If an arc in a high-voltage fuse burns right back to the end, it must not pierce the thin copper contact there. A shield is needed in front of that contact, and it also keeps the sand filling in.

It goes into a round recess, 12.4 mm across at the rim and 1.2 mm deep, whose wall narrows inwards at 45°. Depths count from the rim:

- the contact's flat floor closes the recess at depth 0 and is pressed down hard, so the shield must not stand proud;
- a 6.5 mm hole in the middle of the recess's floor opens to the sand and the arc, and the shield must cover it;
- three welded copper tabs cover part of the recess's floor, from depth 0.9 to 1.2 mm, and must carry no load.

The shield is laid in by hand, must centre itself, and needs no fixing. It has to insulate and stand brief contact with an arc. Two go in each fuse, 60,000 a year.

Mica stands the arc's heat and insulates, and it comes as sheet, so a plain round disc cut on a steel-rule die is enough.

The sloping wall does the locating. A disc 11.2 mm across comes to rest where the recess has narrowed to that size, 0.6 mm down. At 0.5 mm thick, its outer face then lies 0.1 mm below the rim and its inner face 0.3 mm above the tabs. The contact can be pressed home without touching it.

The slope is forgiving too: a disc cut 0.1 mm too large sits only 0.05 mm higher, still below the rim. There are no holes or notches, so it goes in either way up and leaves no path for sand.

CAD program (OpenSCAD, mm):

```openscad
// End disc. Shields the ferrule's floor from the arc; the recess's wall centres it, and it shuts the sand in.

$fn = 96;

recess_d = 12.4;
disc_t = 0.5;     // end disc
disc_sunk = 0.1;  // how far it lies under the recess's rim
disc_d = recess_d - 2 * (disc_sunk + disc_t);

cylinder(h = disc_t, d = disc_d);
```
